- Reinforces a hanging cloth curtain beside one of its corners, where it is brushed by plants and folds on the soil.
- Datum: the top of the hood that the curtain hangs from, z down.
- The curtain is coated cloth, 1 mm thick, and ends at z = 452. Its corner is bent to a 12 mm inner radius; the reinforcement goes on the flat side, directly next to the bend.
- A metal clamping strip covers the curtain down to z = 27.
- Up to 75 mm of the curtain lies on the soil and must still fold there.
- Sun, rain, wet soil.
- 80 a year.

The reinforcement has to stiffen the cloth a little and still fold at the soil, which rules out a batten of metal or plastic. I use the curtain's own material: a second 1 mm layer of coated fabric, sewn on. It ages and shrinks like the cloth beneath, so the seam doesn't pucker.

The strip is 20 mm wide, enough for a row of stitches along each edge. It runs 424 mm, from 1 mm below the clamping strip down to the hem. Keeping it out from under the clamp matters, because a double layer there would hold the metal off the cloth on either side.

It stays on the flat beside the corner and doesn't go round the bend, so it is a plain rectangle, cut flat from the sheet without shaping. One shape fits every corner.

The model, in build123d:

```python
"""Curtain welt."""

from functools import cache
from build123d import *

CURTAIN_T = 1
CURTAIN_DROP = 452
WELT_W = 20
BATTEN_W = 22
BATTEN_Z = -16


def block(x, y, z, mode=Mode.ADD):
    """A box between the limits x, y and z."""
    with Locations((sum(x) / 2, sum(y) / 2, sum(z) / 2)):
        Box(abs(x[1] - x[0]), abs(y[1] - y[0]), abs(z[1] - z[0]), mode=mode)


@cache
def make_curtain_welt():
    """A strip that is sewn down the curtain's side, at a corner. The hood's top is z = 0; here z points up, so depths below it are negative."""
    with BuildPart() as welt:
        block((0, CURTAIN_T), (-WELT_W / 2, WELT_W / 2), (-CURTAIN_DROP, BATTEN_Z - BATTEN_W / 2 - 1))
    return welt.part


result = make_curtain_welt()
```
